A satellite's small winch pays out a mast's cord or an antenna wire. A gear motor drives one end of the spool's shaft; the far end needs a bearing, outside the frame's sheet-metal cheek.

Distances run outward from the cheek's outer face, on the shaft's axis.

- Cheek: 3 mm thick, with a 24.3 mm hole and four M3 threads on a 20 mm radius, 90° apart. It ends 30 mm above the axis.
- Bearing: type 6800, 10 × 19 × 5 mm, at 7 to 12 mm. The shaft is 12.6 mm in diameter up to the bearing.
- A turn counter sits flat against the outside at 12 mm, on two of the same four screw places.
- The gear motor's shaft already has its own bearings, so the part must allow some alignment.
- Load: about 20 N across the shaft.
- Vacuum. Six a year.

With 20 N on the bearing, strength doesn't size this part; alignment and the bought pieces do. It is turned from 6061-T6 in two chuckings and drilled.

The flange is 52 mm across and 12 mm thick, which puts the bearing's outer face level with the seat for the turn counter. The 19 mm bearing seat is 5 mm deep. Behind it a lip with a 16.6 mm bore stops the outer ring only, and the 12.6 mm shaft passes freely.

A 24 mm pilot, 2.5 mm long, enters the cheek's 24.3 mm hole. That play, with 3.4 mm holes for M3 screws, lets the housing settle on the shaft before it is tightened. A close fit would force the shaft against the motor's own bearings.

Two screws hold the housing alone. The other two also pass through the counter's flange, so the counter can come off while the housing stays.

The model, in CadQuery:

```python
"""Bearing housing."""

import cadquery as cq

HOUSING_D, HOUSING_T, HOUSING_PILOT, HOUSING_SCREW = 52, 12, 24, 20
BEARING_D = 19
BEARING_W = 5
CLEAR = {3: 3.4, 4: 4.5, 5: 5.5, 6: 6.6, 8: 9}


def make_bearing_housing():
    r, seat, lip = HOUSING_D / 2, BEARING_D / 2, 8.3
    return (
        cq.Workplane("XZ")
        .polyline([
            (lip, -2.5),
            (HOUSING_PILOT / 2 - 0.5, -2.5),
            (HOUSING_PILOT / 2, -2),
            (HOUSING_PILOT / 2, 0),
            (r, 0),
            (r, HOUSING_T - 0.5),
            (r - 0.5, HOUSING_T),
            (seat + 0.3, HOUSING_T),
            (seat, HOUSING_T - 0.3),
            (seat, HOUSING_T - BEARING_W),
            (lip, HOUSING_T - BEARING_W),
        ])
        .close()
        .revolve(360, (0, 0), (0, 1))
        .faces(">Z")
        .workplane(origin=(0, 0, HOUSING_T))
        .polarArray(HOUSING_SCREW, 0, 360, 4)
        .hole(CLEAR[3])
    )


result = make_bearing_housing()
```
